- This cover closes the top opening of an underwater vehicle's hull and carries six cable connectors.
- Datum: centre of the opening, on the hull's top face; x to the bow, y to port.
- Opening: 124 mm diameter. A 2.62 mm seal ring lies in the hull's face on a 136 mm circle.
- Hull threads: eight M6 on a 176 mm circle, the first 22.5° from x, then every 45°. Washers are 12 mm across.
- Connector stems: 11.11 mm diameter, 18 mm long, at (0, −45), (0, 40), (32, −32), (45, 0), (33, 31) and (−46, 18). They seal on the top face. Nuts underneath are 6 mm thick and 16 mm across flats.
- Load: 0.098 MPa from outside at 10 m depth.
- Pool water, outdoors.
- One needed a year.

Six face seals and one ring seal call for flat, smooth metal, so I mill 6061-T6 plate on both sides and anodise it black.

The plate is a 160 mm disc, 6 mm thick, which covers the seal. Eight lobes, 19 mm wide, reach out to the screws, so the metal between them can stay inside the screw circle. Fillets of 8 mm blend them in.

Underneath, a spigot of 123.7 mm and 3 mm deep centres the plate in its opening with 0.15 mm of play all round. Stems pass through 9 mm of metal; with a 6 mm nut that uses 15 of their 18 mm. The farthest nut still lies inside the spigot's edge.

Taken as 6 mm thick throughout, the plate sees 1.24 × 0.098 × 68² / 6² = 16 MPa. Even tripled at a hole's edge, that is far below yield. The stem holes are 11.5 mm.

The part in OpenSCAD (millimetres):

```openscad
// Connector plate.

$fn = 96;
FINE = 288;  // facets of the large rounds
eps = 0.01;

CLEAR = 6.6;  // M6
PILOT = 3;  // spigots that locate sections and covers
PILOT_PLAY = 0.15;
LEAD_IN = 0.5;
PORT_D = 124;
PLATE_D = 160;
PLATE_T = 6;
PLATE_PCD = 176;
LOBE_D = 19;
LOBE_BLEND = 8;
ELBOWS = [
    [0, -45],   // modem
    [0, 40],    // log
    [32, -32],  // dropper
    [45, 0],    // arm
    [33, 31],   // spare
];
TETHER_AT = [-46, 18];
STEM_CLEAR = 11.5;

LOBE_ANGLES = [for (k = [0:7]) 22.5 + 45 * k];
PLATE_BOLTS = [for (a = LOBE_ANGLES) PLATE_PCD / 2 * [cos(a), sin(a)]];
STEMS = concat(ELBOWS, [TETHER_AT]);

// Holes from the top of the plate down to depth
module drilled(places, d, depth) {
    for (p = places)
        translate([p[0], p[1], PLATE_T - depth - eps])
            cylinder(d = d, h = depth + 2 * eps);
}

module lobed_face() {
    // Blend the inner corners between the disc and the lobes
    offset(r = -LOBE_BLEND) offset(delta = LOBE_BLEND)
        union() {
            circle(d = PLATE_D, $fn = FINE);
            for (a = LOBE_ANGLES)
                rotate(a)
                    hull()
                        for (x = [PLATE_PCD / 2 - LOBE_D, PLATE_PCD / 2])
                            translate([x, 0]) circle(d = LOBE_D);
        }
}

module spigot() {
    r = PORT_D / 2 - PILOT_PLAY;
    rotate_extrude($fn = FINE)
        polygon([
            [0, -PILOT],
            [r - LEAD_IN, -PILOT],
            [r, -PILOT + LEAD_IN],
            [r, eps],
            [0, eps],
        ]);
}

module plate() {
    difference() {
        union() {
            spigot();
            linear_extrude(PLATE_T) lobed_face();
        }
        drilled(PLATE_BOLTS, CLEAR, PLATE_T);
        drilled(STEMS, STEM_CLEAR, PLATE_T + PILOT);
    }
}

plate();
```
